Water leaves a pool cleaner upward through a round duct, and this guard covers its mouth; the robot needs one, 20,000 a year. Measured from the duct's axis and the shelf round its mouth, the bore is 67 mm, the recess above the shelf 73 mm across, and a side pocket 12.6 mm wide runs out to 51 mm from the axis, with its floor 5 mm below the shelf and a hole for a 3.5 mm thread-forming screw at 45 mm. An impeller turns 21 mm and more below the shelf, so a 12 mm test finger must not pass, while at least 15 m³/h must get out with little loss, in chlorinated water and full sun.

Finger safety sets the largest opening and flow sets the least material, so I use thin bars in a regular net. Ten spokes, 2.2 mm thick, cross two rings at 7 and 20 mm radius. The widest cells are then 10 mm from the outer ring to the rim, less than the 12 mm finger. About 2,100 mm² stays open, so 15 m³/h leaves at 2 m/s.

The 72 mm rim rests on the shelf, and a short spigot below it, 66.4 to 66.7 mm across, centres the grille in the bore. An ear fills the side pocket and takes one screw, with its head sunk by 1 mm; the ear also stops the grille from turning.

ASA stands the sun. The part is injection moulded, parted under the rim, and spokes and rings taper both ways from there, so it needs no slides. One spot differs: the disc that closes the inner ring starts 1.5 mm above the parting, and with the taper of the other ring the bore up to there would widen again, from 11.7 to 11.8 mm, and catch on the core of the lower mould half. So that bore narrows on, to 11.6 mm at the disc.

The model, in CadQuery:

```python
"""Outlet grille."""

import cadquery as cq

SMALL_SCREW = 3.5
CLEAR = 1.1
DUCT_D = 66
GRILLE_D = 72
GRILLE_SCREW_X = -45
GRILLE_EAR = 5


def spun(corners):
    """A turned form from corners of (radius, place along the axis)."""
    return cq.Workplane("XZ").polyline(corners).close().revolve(360, (0, 0, 0), (0, 1, 0))


grille = spun(
    [
        (DUCT_D / 2 - 1.6, -5),
        (DUCT_D / 2 + 0.2, -5),
        (DUCT_D / 2 + 0.35, 0),
        (GRILLE_D / 2, 0),
        (GRILLE_D / 2 - 0.2, 3),
        (DUCT_D / 2 - 1.6, 3.6),
        (DUCT_D / 2 - 1.75, 0),
    ]
)
grille = grille.edges("%CIRCLE").edges(cq.selectors.RadiusNthSelector(-2)).fillet(1.2)

for r, top in ((7, 5.7), (20, 19)):  # radius, and that of the bore at the top; the inner bore narrows on up to its disc
    grille = grille.union(
        spun([(r - 1, -3), (r + 1, -3), (r + 1.15, 0), (r + 1, 4), (top, 4), (r - 1.15, 0)])
    )
grille = grille.union(cq.Workplane("XY", origin=(0, 0, 1.5)).circle(13 / 2).extrude(2.5))

# spokes, widest at z = 0
spoke_start, spoke_end = 7, DUCT_D / 2 - 1
spoke_length = spoke_end - spoke_start
spoke = (
    cq.Workplane("XY", origin=((spoke_start + spoke_end) / 2, 0, -3))
    .rect(spoke_length - 0.2, 2.0)
    .workplane(offset=3)
    .rect(spoke_length, 2.2)
    .workplane(offset=3.5)
    .rect(spoke_length - 0.2, 2.0)
    .loft(ruled=True)
)
for a in range(0, 360, 36):
    grille = grille.union(spoke.rotate((0, 0, 0), (0, 0, 1), a))

# screw ear
ear_start, ear_end = GRILLE_SCREW_X - 6, -DUCT_D / 2 + 1
ear = (
    cq.Workplane("XY", origin=((ear_start + ear_end) / 2, 0, 0))
    .placeSketch(cq.Sketch().rect(ear_end - ear_start, 12).vertices().fillet(4.5))
    .extrude(-GRILLE_EAR, taper=1)
)
grille = (
    grille.union(ear)
    .copyWorkplane(cq.Workplane("XY"))
    .pushPoints([(GRILLE_SCREW_X, 0)])
    .cboreHole(CLEAR * SMALL_SCREW, 7.4, 1)
)

result = grille
```
